A router's spindle is driven by belt from a motor beside it, and this pulley sits on the spindle. Heights count from the top of a collar on the shank.

- Shank: 8 mm, ending at 16.8 mm, with a flat from 0.3 to 7.3 mm, 3.5 mm from the axis.
- The collar turns with the shank.
- Belt: T2.5, 10 mm wide, its middle at 12.8 mm. The motor's pulley has flanges and 24 teeth, and turns at up to 13,440 rpm.
- The spindle should turn at about 10,000 rpm and carry 0.25 N m, 0.33 N m at the peak.
- It must run in balance and come off for service.
- The motor's plate nearby may reach 70 °C.
- 20 are needed each year.

The speeds settle the tooth count: 13,440 x 24/32 = 10,080 rpm, so the pulley has 32 teeth. At 70 °C nearby PLA would soften, so I print it solid in ASA and ream the bore to 8.02 mm. The rim runs at about 13 m/s, which stresses it by only 0.2 MPa.

The toothed rim is 11 mm high for the 10 mm belt, with DIN 7721 grooves. Below it is a hub, 26 mm across and 7 mm high. It stands slightly proud of the teeth; the motor pulley's flanges keep the belt in line.

Threads cut in plastic would strip, so two M3 set screws run in steel nuts, in slots open at the hub's underside. The screws lie opposite each other for balance. One bears on the flat and carries the torque. With 8 mm screws, both ends stay inside the hub.

The part in FreeCAD (millimetres):

```python
"""Spindle pulley. Its origin lies on the axis at the hub's underside, 0.3 mm above the collar's top.

T_BELT_Z and SPINDLE_PULLEY_Z count from the underside of the spindle's housing, 73.2 mm below the collar's top.
"""

import math
import FreeCAD as App
import Part
from FreeCAD import Vector

CLEAR_M3 = 3.4
NUTS = {3: (5.5, 2.4), 4: (7, 3.2), 5: (8, 4.7)}  # ISO 4032: across flats, height
NUT_PLAY = 0.2
LEAD_IN = 0.5
REAMED = 0.02
BEARING_608 = (8, 12.5, 13.1, 22, 7)
T_PITCH = 2.5
T_LAND = 0.27
T_BELT_W = 10
T_BELT_Z = 86
SPINDLE_TEETH = 32
T_GROOVE = (1.83, 1, 50)
SPINDLE_PULLEY_Z = 73.5
SPINDLE_HUB_D = 26
SPINDLE_HUB_H = 7
HUB_NUT_R = 6
X = Vector(1, 0, 0)
Z = Vector(0, 0, 1)
BOTH = (-1, 1)


def span(size, middle=0):
    return middle - size / 2, middle + size / 2


def block(x, y, z):
    """A box between two values on each axis."""
    corner = Vector(min(x), min(y), min(z))
    return Part.makeBox(*(abs(b - a) for a, b in (x, y, z)), corner)


def seats(d, depth):
    """Bores with a lead-in; the pulley's goes right through."""
    r = d / 2 + LEAD_IN
    return [Part.makeCylinder(d / 2, depth), Part.makeCone(r, 0.5, r - 0.5)]


def t_radius(teeth):
    return teeth * T_PITCH / math.tau - T_LAND


def t_form(width, depth, angle):
    """A T2.5 tooth or groove, from just outside x = 0 toward -x."""
    half = lambda x: width / 2 + x * math.tan(math.radians(angle / 2))
    return [(x, s * half(x)) for x, s in ((0.05, -1), (0.05, 1), (-depth, 1), (-depth, -1))]


def t_rim(teeth, z):
    """A T2.5 pulley's rim between two heights."""
    r, height = t_radius(teeth), z[1] - z[0]
    points = [Vector(r + x, y, z[0]) for x, y in t_form(*T_GROOVE)]
    groove = Part.Face(Part.makePolygon(points + points[:1])).extrude(Z * height)
    grooves = [groove.rotated(Vector(0, 0, 0), Z, i * 360 / teeth) for i in range(teeth)]
    return Part.makeCylinder(r, height, Vector(0, 0, z[0])).cut(grooves)


PULLEY_H = T_BELT_Z + T_BELT_W / 2 + 0.5 - SPINDLE_PULLEY_Z


def make_spindle_pulley():
    """Its two set screws lie opposite, so that it runs in balance; one bears on the shank's flat. Their nuts lie in slots, behind the hub's wall."""
    flats, height = (size + NUT_PLAY for size in NUTS[3])
    hub = Part.makeCylinder(SPINDLE_HUB_D / 2, SPINDLE_HUB_H)
    pulley = hub.fuse(t_rim(SPINDLE_TEETH, (SPINDLE_HUB_H, PULLEY_H))).removeSplitter()
    for tool in seats(BEARING_608[0] + REAMED, PULLEY_H):
        pulley = pulley.cut(tool)
    for s in BOTH:
        pulley = pulley.cut(Part.makeCylinder(CLEAR_M3 / 2, SPINDLE_HUB_D, Vector(0, 0, SPINDLE_HUB_H / 2), X * s))
        pulley = pulley.cut(block((s * (HUB_NUT_R - NUT_PLAY), s * (HUB_NUT_R - NUT_PLAY + height)), span(flats), (0, SPINDLE_HUB_H / 2 + 3.3)))
    return pulley.removeSplitter()


result = make_spindle_pulley()
Part.show(result)
```
